Build a carrier for a 24 V valve coil of 4,300 turns of 0.12 mm enamelled wire, which gives off about 1.9 W continuously and is later enclosed in a moulded PA6-GF30 case. It fits over an 8 mm tube and core, between yoke legs 19.7 mm apart whose eyes are 8.2 mm and whose upper ends are rounded to 7.5 mm about the coil's axis; the yoke's back lies 10.8 mm below that axis. Two 1 mm knurled pins, which take the wire's ends and the leads, stand parallel to the axis at 11.1 mm radius, at 130° and 144° anticlockwise from the horizontal as seen from the front, and run from 4.1 mm behind the front leg's inner face to 7.9 mm ahead of it, with 50,000 bobbins wanted a year.

The wire presses on a thin hub, the coil runs warm and hot resin is later moulded round it. Glass-filled PA6, the resin of the case, stays stiff enough for this and moulds well at 50,000 a year. Two side slides form the winding room.

The bobbin is 19.5 mm long, 0.2 mm less than the yoke's opening. A 10.1 mm hub and 19.6 mm cheeks, 0.8 mm thick, leave 17.9 × 4.75 = 85 mm² for wire. The copper takes 4,300 × 0.0113 = 49 mm², or 57%, which leaves room for enamel and the gaps between turns. The cheeks clear the yoke's back by 1 mm, so the melt can flow between.

The bore tapers from 8.55 to 8.2 mm, about half a degree a side, to release the core pin and still clear the 8 mm tube.

An ear on the front cheek holds the pins outside the yoke's rounded leg. It is thickened to 2 mm there, since 0.8 mm would give the knurls little grip.

CAD program (build123d, mm):

```python
"""Bobbin. The origin is on the coil's axis at the rear cheek's outer face; z runs forward, with the front leg's inner face at 19.5, and y runs up, away from the yoke's back."""

from math import cos, radians, sin
from build123d import *

YOKE_EYE = 8.2
BOBBIN_L, BOBBIN_MOUTH, BOBBIN_TUBE, BOBBIN_D, CHEEK = 19.5, 8.55, 10.1, 19.6, 0.8
PIN_D = 1
PIN_GRIP = 2
EAR_R, EAR_ANGLE, PIN_ANGLES = 11.1, 137, (130, 144)
COIL_PINS = [(EAR_R * cos(radians(a)), EAR_R * sin(radians(a))) for a in PIN_ANGLES]
UP = (Align.CENTER, Align.CENTER, Align.MIN)
CUT = Mode.SUBTRACT

with BuildPart() as bobbin:
    Cylinder(BOBBIN_TUBE / 2, BOBBIN_L, align=UP)
    Cylinder(BOBBIN_D / 2, CHEEK, align=UP)
    with BuildSketch(Plane.XY.offset(BOBBIN_L - CHEEK)):  # the cheek with the terminal ear
        Circle(BOBBIN_D / 2)
        with PolarLocations(EAR_R - 1, 1, EAR_ANGLE):
            RectangleRounded(5, 5.2, 1)
    extrude(amount=CHEEK)
    with BuildSketch(Plane.XY.offset(BOBBIN_L - CHEEK)):  # boss that the pins' knurls bite into
        with PolarLocations(EAR_R - 0.1, 1, EAR_ANGLE):
            RectangleRounded(2.8, 5, 1)
    extrude(amount=PIN_GRIP)
    with Locations(*COIL_PINS):
        Hole((PIN_D - 0.01) / 2)
    Cone(BOBBIN_MOUTH / 2, YOKE_EYE / 2, BOBBIN_L, align=UP, mode=CUT)

result = bobbin.part
```
